- Holds three nested springs that help lift a robot's arm, and rocks on two trunnions as the arm leans.
- Datum: the middle between the trunnions; x forward along the pull, y along the trunnions.
- Bearings: 50 mm bore, 28 wide, inner faces at y = ±193. Frame walls stand at y = ±185 beside the body.
- Front: a rod guide, 76 mm across, whose flange seats at x = 350 with four M8 on a 102 circle.
- The springs, 306, 224 and 154 mm across, push forward and end at x = 294, 308 and 318.
- A 292 mm piston moves behind them, back to x = -540.
- Rear: a 354 mm lid with twelve M8 on a 333 circle.
- Load: 35 to 85 kN, at every lean of the arm.
- The filled unit weighs about 320 kg and is lifted by crane.
- Indoors, with cement dust and splashes; 300 a year.

A long can with a floor, trunnions and lugs in one piece suits a sand casting in ductile iron. Only the ends and trunnions are milled.

The springs push on the front floor and the trunnions hold it, so 85 kN pulls the wall between them. At R167 outside and R157 inside that is about 8 MPa. Each trunnion takes 42.5 kN. At the bearing's shoulder, 14 mm from its middle, the 50 mm journal sees about 48 MPa.

The bore stays as cast at 314 mm, because the piston clears it by 11 mm. Three stepped pockets, each 3 mm wider than its spring, centre the ends. The guide gets a 76 mm seat, 60 long, to keep the rod in line.

The rear face is at x = -545, 5 mm behind the piston's last position. The rim there thickens to 19 mm for the lid's threads. A collar at x = -190 is hollowed by the core, so that the wall freezes evenly. Two lugs on top, at x = 55 and -325, take the crane's 1 t shackles, whose 11 mm pins suit the 12 mm holes. Such a shackle opens only 17 mm, so the lugs are 14 mm thick; at 32 mm they would take none. Its ears, 23 mm across, reach 11.5 mm below the pin. The wall lies 23 mm under the middle of the front hole and 20 mm under the rear one, which leaves the ears at least 8.5 mm; with the holes 10 mm lower, the rear ears would foul it. Even if one lug takes all 320 kg, the 6 mm of iron over its hole sees only about 20 MPa in shear.

The model, in CadQuery:

```python
"""Balancer housing."""

import math
import cadquery as cq

DRAFT = 1.2
STOCK = 4
LEAD_IN = 0.8
TIGHT = 0.02
PITCH = {8: 1.25}
DRILL_POINT = 140

BALANCER_BEARING_BORE = 50
CAN_R, CAN_BORE_R, CAN_RIM_R, CAN_REAR, CAN_EDGE, CAN_FRONT, CAN_FLOOR, CAN_COLLAR = 167, 157, 176, -545, 314, 350, 294, -190
CAN_LUGS = (55, -325)
CAN_LUG_HALF = 7  # a 1 t shackle opens 17, and its ears, 23 across, must clear the wall
CAN_FOOT = -510
CAN_FOOT_HEIGHT = 40
COLLAR_RELIEF = [(0, -28), (8, -14), (8, 14), (0, 28)]  # depth, place: the core hollows the collar out, so that the wall freezes evenly
TRUNNION_ROOT, TRUNNION_SHOULDER, TRUNNION_TIP = 180, 193, 224
GUIDE_OUTER = 76
GUIDE_SEAT = 60
SPRINGS, SPRING_PLAY = {"Outer": (306, 0), "Middle": (224, 14), "Inner": (154, 24)}, 3  # outer diameter, depth of its pocket in the floor


def turned(profile, plane="XY"):
    """A solid of revolution round the plane's normal, through (radius, height) points; a third number rounds that corner."""
    half = cq.Sketch().polygon([p[:2] for p in profile + profile[:1]])
    for p in profile:
        if len(p) > 2:
            half = half.vertices(cq.selectors.NearestToPointSelector((p[0], p[1], 0))).fillet(p[2]).reset()
    solid = cq.Workplane("XZ").placeSketch(half).revolve(360, (0, 0, 0), (0, 1, 0))
    return cq.Workplane(obj=solid.val().moved(cq.Location(cq.Plane.named(plane))))


def pillow(outline, half_width, edge):
    """A cast block on the XZ plane, drafted away from the plane to both sides, with rounded edges."""
    half = outline.extrude(half_width, taper=DRAFT).faces("<Y").edges().fillet(edge)
    return half.mirror("XZ", union=True)


def lug(x):
    """An ear for a shackle, wider at its root."""
    top, top_r, root, root_r = CAN_R + 20, 15, CAN_R - 20, 22
    s = (root_r - top_r) / (top - root)
    c = math.sqrt(1 - s * s)
    outline = (
        cq.Workplane("XZ")
        .moveTo(x + root_r * c, root + root_r * s)
        .lineTo(x + top_r * c, top + top_r * s)
        .threePointArc((x, top + top_r), (x - top_r * c, top + top_r * s))
        .lineTo(x - root_r * c, root + root_r * s)
        .threePointArc((x, root - root_r), (x + root_r * c, root + root_r * s))
        .close()
    )
    return pillow(outline, CAN_LUG_HALF, 3)


def drill_tip(d):
    return d / 2 / math.tan(math.radians(DRILL_POINT / 2))


def tapped(d, depth):
    """What a tapped hole takes away, with its face on z = 0."""
    pilot, deep = d - PITCH[d], depth + 3 * PITCH[d]
    return turned([(0, -deep - drill_tip(pilot)), (pilot / 2, -deep), (pilot / 2, -depth), (d / 2, -depth), (d / 2, 0), (0, 0)]).val()


def balancer_skin():
    skin = turned([(0, CAN_REAR - 6), (CAN_RIM_R, CAN_REAR - 6), (CAN_RIM_R, CAN_REAR + 34, 8), (CAN_R + 3, CAN_REAR + 46, 8), (CAN_R + 3, CAN_COLLAR - 28, 6), (CAN_R + 13, CAN_COLLAR - 18, 6),
                   (CAN_R + 13, CAN_COLLAR + 18, 6), (CAN_R, CAN_COLLAR + 32, 8), (CAN_R, CAN_EDGE, 28), (76, CAN_FRONT - 8, 10), (68, CAN_FRONT + 6), (0, CAN_FRONT + 6)], "YZ")

    # trunnions, blended into the wall
    trunnion = turned([(0, 100), (96, 100), (70, TRUNNION_ROOT, 5), (31, TRUNNION_ROOT, 4), (29.5, TRUNNION_TIP + STOCK), (0, TRUNNION_TIP + STOCK)], "XZ")
    skin = skin.union(trunnion).union(trunnion.rotate((0, 0, 0), (1, 0, 0), 180))
    left_seam = cq.selectors.BoxSelector((-90, 140, -90), (90, CAN_R + 3, 90), boundingbox=True)
    right_seam = cq.selectors.BoxSelector((-90, -CAN_R - 3, -90), (90, -140, 90), boundingbox=True)
    skin = skin.edges(left_seam + right_seam).fillet(10)

    # lugs, blended into the wall
    for x in CAN_LUGS:
        skin = skin.union(lug(x))
    lug_seams = cq.selectors.BoxSelector((-350, -10, CAN_R - 1), (80, 10, CAN_R + 4), boundingbox=True)
    skin = skin.edges(lug_seams).fillet(6)

    # foot
    outline = cq.Workplane("XZ", origin=(CAN_FOOT, 0, -CAN_R)).rect(60 - 16, CAN_FOOT_HEIGHT - 16).offset2D(8)
    return skin.union(pillow(outline, 40, 5))


def balancer_room():
    """The bore, which ends in a centring pocket for each spring."""
    (outer, _), (middle, ledge), (inner, floor) = (((d + SPRING_PLAY) / 2, CAN_FLOOR + pocket) for d, pocket in SPRINGS.values())
    relief = [(CAN_BORE_R + depth, CAN_COLLAR + x, 6) for depth, x in COLLAR_RELIEF]
    return turned([(0, CAN_REAR - 120), (CAN_BORE_R, CAN_REAR - 120), *relief, (CAN_BORE_R, CAN_FLOOR - 45), (outer, CAN_FLOOR - 25), (outer, CAN_FLOOR, 3), (middle, CAN_FLOOR, 2), (middle, ledge, 3),
                   (inner, ledge, 2), (inner, floor, 3), (53, floor, 5), (49, CAN_FRONT - GUIDE_SEAT), (GUIDE_OUTER / 2 - STOCK, CAN_FRONT - GUIDE_SEAT),
                   (GUIDE_OUTER / 2 - STOCK, CAN_FRONT + 80), (0, CAN_FRONT + 80)], "YZ")


can = balancer_skin().cut(balancer_room())

# rear face and lid screws
can = can.cut(cq.Workplane("ZY", origin=(CAN_REAR, 0, 0)).circle(CAN_RIM_R + 6).extrude(8))
lid_tap = tapped(8, 18)
can = can.cut(
    cq.Workplane("ZY", origin=(CAN_REAR, 0, 0))
    .polarArray((CAN_BORE_R + CAN_RIM_R) / 2, 15, 360, 12)
    .eachpoint(lambda loc: lid_tap.moved(loc), True)
)

# front face with the seat of the guide, and guide screws
seat_r = GUIDE_OUTER / 2
can = can.cut(turned([(0, CAN_FRONT - GUIDE_SEAT - 2), (seat_r, CAN_FRONT - GUIDE_SEAT - 2), (seat_r, CAN_FRONT - LEAD_IN), (seat_r + LEAD_IN, CAN_FRONT),
                      (100, CAN_FRONT), (100, CAN_FRONT + STOCK + 4), (0, CAN_FRONT + STOCK + 4)], "YZ"))
guide_tap = tapped(8, 16)
can = can.cut(
    cq.Workplane("YZ", origin=(CAN_FRONT, 0, 0))
    .polarArray(102 / 2, 45, 360, 4)
    .eachpoint(lambda loc: guide_tap.moved(loc), True)
)

# bearing pins of the trunnions
pin_r = (BALANCER_BEARING_BORE + TIGHT) / 2
pin_cut = turned([(0, TRUNNION_TIP), (pin_r - LEAD_IN, TRUNNION_TIP), (pin_r, TRUNNION_TIP - LEAD_IN), (pin_r, TRUNNION_SHOULDER),
                  (46, TRUNNION_SHOULDER), (46, TRUNNION_TIP + STOCK + 4), (0, TRUNNION_TIP + STOCK + 4)], "XZ")
can = can.cut(pin_cut).cut(pin_cut.rotate((0, 0, 0), (1, 0, 0), 180))

# shackle holes
can = can.cut(
    cq.Workplane("XZ", origin=(0, CAN_LUG_HALF + 1, 0))
    .pushPoints([(x, CAN_R + 23) for x in CAN_LUGS])
    .circle(12 / 2)
    .extrude(2 * CAN_LUG_HALF + 2)
)

result = can
```
